Two ball bearings carry the output shaft of a camera head, and any play in them shows in the picture. This part sets the distance between their inner rings.
- Shaft: 20 mm diameter.
- Bearings: 6804, inner ring 20 mm bore and 23.8 mm outside, with 0.1 mm end play each.
- Outer rings: held apart by a spacer 12.7 mm long, with a 29 mm bore.
- Clamping: screws press the inner rings together on this part with about 3 kN.
- Result wanted: no end play, and each inner ring drawn 0.01 mm past the point where its play ends.
- Conditions: dry; it turns with the shaft at 3 rpm.
- Quantity: 1,600 a year.

The length does the work here. From its middle position each inner ring moves half its end play, 0.05 mm, before the balls touch, and then 0.01 mm more. For two bearings that is 0.12 mm, so the spacer is 12.7 − 0.12 = 12.58 mm long. Bearings vary by more than the 0.01 mm that matters, so each spacer is faced to suit its own pair.

It is a plain turned ring in 6061 aluminium, left bare because a coating would alter the length. The 20.1 mm bore slides over the shaft. The 23 mm outside stays within the inner ring's 23.8 mm, clear of the outer spacer.

Chamfers of 0.2 mm keep burrs off the faces. They leave about 71 mm² of contact, so 3 kN gives 42 MPa, well below yield.

CAD program (build123d, mm):

```python
"""Inner spacer."""

from build123d import *

MAIN_BEARING = (20, 32, 7, 23.8)  # 6804: bore, outside, width, inner ring
BEARING_Z = (1.5, 21.2)
PRELOAD = 0.06  # the inner rings are drawn together, each by half its bearing's end play and 0.01; the inner spacer is faced to suit its pair
SPINDLE_NOSE_D = 23
SPACER_L = BEARING_Z[1] - BEARING_Z[0] - MAIN_BEARING[2]
INNER_SPACER = (MAIN_BEARING[0] + 0.1, SPINDLE_NOSE_D, SPACER_L - 2 * PRELOAD, 0.2)
UP = (Align.CENTER, Align.CENTER, Align.MIN)


def disc(d, z0, z1, at=(0, 0), mode=Mode.ADD):
    with Locations((*at, z0)):
        Cylinder(d / 2, z1 - z0, align=UP, mode=mode)


def ring(inside, outside, height, edge=0.0):
    with BuildPart() as part:
        disc(outside, 0, height)
        disc(inside, 0, height, mode=Mode.SUBTRACT)
        if edge:
            chamfer(part.edges().filter_by(GeomType.CIRCLE), edge)
    return part.part


result = ring(*INNER_SPACER)
```
